Each battery on an airship hangs in a metal box and needs a cushion over its top and down its two short ends. The cushion also keeps heat in at -60 °C.

The battery is 178 mm long, 398 mm wide and 259 mm high, weighs 20.7 kg, and has a 24 mm socket in the middle of its top. Its edges have 7 mm chamfers. The box is 418 mm wide inside. Its floor lies 279 mm below the lid, with a bend of 2 mm radius along each side. The battery's top is 10 mm under the lid. Another cushion already covers its bottom and its long faces. The lid is fitted last, and glued to this cushion. Handling may load any face with the battery's full weight. Eighteen a year.

The gap is 10 mm at the top and at both ends, so one strip of 10 mm foam can do all three sides. It is cut from sheet, 178 mm wide, and bent warm over a form to a U. One piece leaves no cold joint at the corners and goes on in one move.

The battery's weight on one end gives 203 N over the 164 × 245 mm between its chamfers, or 5.1 kPa, which soft foam carries.

Outside, the U is 418 mm wide and touches both box walls. Inside it is 398 mm, the battery's own width. The corners have a 10 mm inside radius, so the foam doesn't crack when bent. The battery's chamfers press into them by less than 0.5 mm, which the foam takes up. The legs are 276 mm long and stop 3 mm above the floor, clear of the box's bends. A 30 mm hole in the middle lets the socket through.

The model, in CadQuery:

```python
"""Upper foam, drawn upside down: the side under the lid is z = 0, and the legs point up."""

import cadquery as cq

BATTERY_H = 280
BOX_L = 200
BOX_W = 420
BOX_T = 1
BOX_R = 2
FOAM = 10
SOCKET_HOLE = 30

BOX_ROOM = (BOX_L - 2 * BOX_T - 2 * FOAM, BOX_W - 2 * BOX_T - 2 * FOAM, BATTERY_H - BOX_T - 2 * FOAM)
span = BOX_ROOM[1]
width = BOX_ROOM[0]
height = BATTERY_H - 2 * BOX_T - BOX_R
socket = True

inside = (
    cq.Workplane("XY", origin=(0, 0, FOAM))
    .box(span, width, height - FOAM, centered=(True, True, False))
    .edges("|Y and <Z")
    .fillet(FOAM)
)
wrap = (
    cq.Workplane("XY")
    .box(span + 2 * FOAM, width, height, centered=(True, True, False))
    .edges("|Y and <Z")
    .fillet(2 * FOAM)
    .cut(inside)
)
if socket:
    wrap = wrap.faces("<Z").workplane(origin=(0, 0, 0)).hole(SOCKET_HOLE)

result = wrap
```
